In an open sensor bay, a small camera looks forward over a lamp. Design the stand for both. Datum: the bay floor's top, the centre line, and the plane on which camera bezel and lamp seat (y = 0, +y rearward).

- Floor: 3.4 mm holes at (±24; 26), reached from below
- Camera: body 20 mm diameter, 24 deep, bezel 26, axis 64 up; its lead leaves at the back
- Lamp, 22 up: lens 58 x 9, body behind it 52 x 6 and 8 deep, ears with screw holes at x = ±38
- Pillars of 12 mm diameter stand at (±38; 24), and a frame rail crosses 78 above the floor

The units weigh under 50 g together. Rain and sun reach the bay, and a technician must get at the plugs. One per robot, ten robots a year.

The pillars leave 64 mm of width and the rail 78 mm of height, so I make a box 62 wide, 77 high and 34 deep. It is printed in PA12: a hollow shape with inner bosses is cheap that way at ten a year, and a mould would not pay.

Front, sides and floor are 3 mm thick and the roof 2 mm. The back is open, so leads and plugs can be reached. Behind the front wall a 25 mm boss, 14 mm deep from the face, guides the camera in a 20.2 mm bore, while its bezel covers the edge. The bore is loose and would let the camera shake out forward, so a thin bead of neutral-cure silicone under the bezel holds it, and peels off for a change.

The lamp's ears reach past the box, so a bar 86 mm wide and 9 mm deep crosses the front there, ahead of the pillars. A slot of 52.4 x 6.4 mm takes the lamp's body.

Two blocks on the floor give the screws from below 11 mm of material. All screws cut their own thread in 2.3 mm pilot holes, so no inserts are needed.

CAD program (build123d, mm):

```python
"""Camera housing."""

from build123d import *

LEFT = (1, 0, 0)
AHEAD = (0, -1, 0)
SIDES = (1, -1)
CUT = Mode.SUBTRACT


def pairs(*spots):
    """Each spot and its mirror image across the centre plane."""
    return [(side * x, *rest) for side in SIDES for x, *rest in spots]


PILOT_D = 2.3
BAY_Z = 570
SHEET = 2
FLOOR_Z = BAY_Z + SHEET
TURRET = (62, 34, 77)
WALL = 3
TURRET_SCREWS = pairs((24, 26))
EYE_D, EYE_BODY_D, EYE_Z, LAMP, LAMP_Z, LAMP_EAR = 26, 20, 636, (58, 9), 594, 38


def upright(height=0, y=0):
    """A sketch plane that faces ahead; its heights count from that far below the piece's origin."""
    return Plane((0, y, -height), x_dir=LEFT, z_dir=AHEAD)


def block(x0, x1, y0, y1, z0, z1, mode=Mode.ADD):
    with Locations(((x0 + x1) / 2, (y0 + y1) / 2, (z0 + z1) / 2)):
        Box(abs(x1 - x0), abs(y1 - y0), abs(z1 - z0), mode=mode)


def rod(d, low, high, spots=((0, 0),), plane=Plane.XY, mode=Mode.ADD):
    """Round bars square to the plane."""
    with Locations(*[plane.location * Pos(x, y, (low + high) / 2) for x, y in spots]):
        Cylinder(d / 2, abs(high - low), mode=mode)


def bore(d, low, high, spots=((0, 0),), plane=Plane.XY):
    rod(d, low, high, spots, plane, CUT)


def slab(face, low, high, plane=Plane.XY, mode=Mode.ADD):
    extrude(plane.offset(low) * face, amount=high - low, dir=plane.z_dir, mode=mode)


def oblong(w, h, r=0, spots=((0, 0),)):
    with BuildSketch() as shape:
        with Locations(*spots):
            if not r:
                Rectangle(w, h)
            elif 2 * r >= min(w, h):
                SlotOverall(max(w, h), min(w, h), rotation=90 * (h > w))
            else:
                RectangleRounded(w, h, r)
    return shape.sketch


w, deep, h = TURRET
with BuildPart() as housing:
    slab(oblong(w, h, 3, [(0, h / 2)]), -deep, 0, upright())
    slab(oblong(2 * LAMP_EAR + 10, 10, 3, [(0, LAMP_Z)]), -9, 0, upright(FLOOR_Z))
    bore(PILOT_D, -9, 0, pairs((LAMP_EAR, LAMP_Z)), upright(FLOOR_Z))
    block(WALL - w / 2, w / 2 - WALL, WALL, deep, WALL, h - 2, CUT)
    for x, y in TURRET_SCREWS:
        block(x - 5, x + 5, y - 5, y + 5, WALL, 11)
    bore(PILOT_D, 0, 11, TURRET_SCREWS)
    rod(EYE_D - 1, -14, 0, [(0, EYE_Z)], upright(FLOOR_Z))
    bore(EYE_BODY_D + 0.2, -deep, 0, [(0, EYE_Z)], upright(FLOOR_Z))
    slab(oblong(LAMP[0] - 5.6, LAMP[1] - 2.6, 0, [(0, LAMP_Z)]), -WALL, 0, upright(FLOOR_Z), CUT)

result = housing.part
```
